Needed 600 times a year, this part takes a mower's drive from the blade hub out to the blade bar, turning at 2,300 rpm among stones and wet grass. The hub enters it from above with a round end 42 mm in diameter and 8 mm long, and rests on it with a shoulder 50 mm in diameter; the bar, 64 mm wide and 8 mm thick, lies flat against its underside, is centred separately by the hub, and is clamped by two M12 bolts 95 mm either side of the axis. When the blade strikes something solid, the clutch above slips at 110 N m, and the bar must come off for changing without disturbing the hub.

At 110 N m the two bolts share 110 / 0.19 = 580 N each. Their clamping force carries this by friction, provided that paint doesn't creep under the load, so the clamped faces stay bare.

A flat plate does the work: 8 mm S235, laser-cut, and easy to weld to the hub. The 42.2 mm bore fits over the hub's end, whose length equals the plate's thickness, so the underside stays flush and the bar seats fully. Round the bore the outline has a 40 mm radius, which leaves 15 mm of plate outside the hub's shoulder, where the weld runs. Round each 13 mm bolt hole it has a 24 mm radius, which leaves 17.5 mm. Straight tangents join them. The plate also backs the bar over its middle 238 mm, where a knock at the tip bends it most. It is the same on both sides of the axis, so it adds next to no imbalance.

The part in CadQuery (millimetres):

```python
"""Blade carrier."""

from math import acos, cos, degrees, radians, sin
import cadquery as cq

SIDES = (1, -1)  # left, right
CLEAR = {3: 3.4, 4: 4.5, 5: 5.5, 6: 6.6, 8: 9, 10: 11, 12: 13}  # clearance holes
BAR_T = 8
CARRIER_BOLTS = 95
BLADE_HUB_SPIGOT = 42
HUB_R = 40
END_R = 24


def polar(r, angle, centre=(0, 0)):
    return centre[0] + r * cos(radians(angle)), centre[1] + r * sin(radians(angle))


CARRIER_HOLES = [(s * CARRIER_BOLTS, 0) for s in SIDES]

# where the straight edges touch the hub and end arcs
angle = degrees(acos((HUB_R - END_R) / CARRIER_BOLTS))
hub_x, hub_y = polar(HUB_R, angle)
end_x, end_y = polar(END_R, angle, (CARRIER_BOLTS, 0))
tip = CARRIER_BOLTS + END_R

result = (
    cq.Workplane("XY")
    .moveTo(-hub_x, hub_y)
    .threePointArc((0, HUB_R), (hub_x, hub_y))
    .lineTo(end_x, end_y)
    .threePointArc((tip, 0), (end_x, -end_y))
    .lineTo(hub_x, -hub_y)
    .threePointArc((0, -HUB_R), (-hub_x, -hub_y))
    .lineTo(-end_x, -end_y)
    .threePointArc((-tip, 0), (-end_x, end_y))
    .close()
    .extrude(BAR_T)
    .faces(">Z")
    .workplane(origin=(0, 0, BAR_T))
    .tag("top")
    .hole(BLADE_HUB_SPIGOT + 0.2)
    .workplaneFromTagged("top")
    .pushPoints(CARRIER_HOLES)
    .hole(CLEAR[12])
)
```
